- Two fingers pull a cross pin to unlock a drone's landing leg. This is the grip on one end of that pin; the other end has a fixed head with two flats, 8 mm apart.
- Datum: the pin's end face. The pin is 4.4 mm across, with an M2.5 thread, 7 mm usable and 8 mm deep.
- The pin slides 5.5 mm sideways in a slot 4.45 mm wide. The leg's surface round the slot lies 0.2 mm behind the datum.
- The grip must keep the pin from slipping out endways, and must not work loose.
- Finger force: 3 to 9 N.
- It is handled often, outdoors, sometimes with gloves.
- Yearly need: 600.

A 9 mm head overlaps the 4.45 mm slot by about 1.8 mm or more on each side, however its flats are turned, so the pin can't leave endways. Its flat underside seats on the pin's end and so leaves a 0.2 mm gap to the leg when the pin is centred. The pin floats endways, so a head may touch the leg lightly, but the two heads can't pinch it.

The head is domed, 3.5 mm high with a 1.4 mm straight rim, smooth to the finger. Two flats, 8 mm apart, take a spanner, while a second one holds the head at the far end. Tightening alone won't keep so short a thread from working loose on a drone that shakes, so it goes in with medium threadlocker. About 0.15 N m is enough: it loads the stud's 1.8 mm neck to some 170 MPa, and soft 303 yields from 190 MPa.

The stud is M2.5 and 6 mm long, inside the 7 mm of usable thread. Its first 1.5 mm is relieved to 1.8 mm, below the thread's core, so that the thread runs out cleanly and the head seats flat. I take 303 stainless: it turns well and stays bright under handling without a coating. The flats are milled on the bar's end, the stud is turned and threaded, and the dome is turned last in soft jaws.

CAD program (FreeCAD, mm):

```python
"""Lock button."""

import FreeCAD as App
import Part
from FreeCAD import Vector

M25 = 2.5
DOME_D = 9
DOME_H = 3.5
DOME_RIM = 1.4
BUTTON_STUD = 6
BUTTON_RELIEF = (1.8, 1.5)
DOME_FLATS = 8  # across the flats, for a spanner


def dome():
    rise = DOME_H - DOME_RIM
    radius = ((DOME_D / 2) ** 2 + rise ** 2) / (2 * rise)
    ball = Part.makeSphere(radius, Vector(0, 0, DOME_H - radius))
    return Part.makeCylinder(DOME_D / 2, 2 * DOME_H).common(ball)


flats = Part.makeBox(2 * DOME_D, DOME_FLATS, 4 * DOME_H,
                     Vector(-DOME_D, -DOME_FLATS / 2, -2 * DOME_H))
relief = Part.makeCylinder(BUTTON_RELIEF[0] / 2, BUTTON_RELIEF[1],
                           Vector(0, 0, -BUTTON_RELIEF[1]))
stud = Part.makeCylinder(M25 / 2, BUTTON_STUD - BUTTON_RELIEF[1],
                         Vector(0, 0, -BUTTON_STUD))
button = dome().common(flats).multiFuse([relief, stud]).removeSplitter()
button = button.makeChamfer(
    0.3, [e for e in button.Edges if abs(e.CenterOfMass.z + BUTTON_STUD) < 0.001])

result = button
Part.show(result)
```
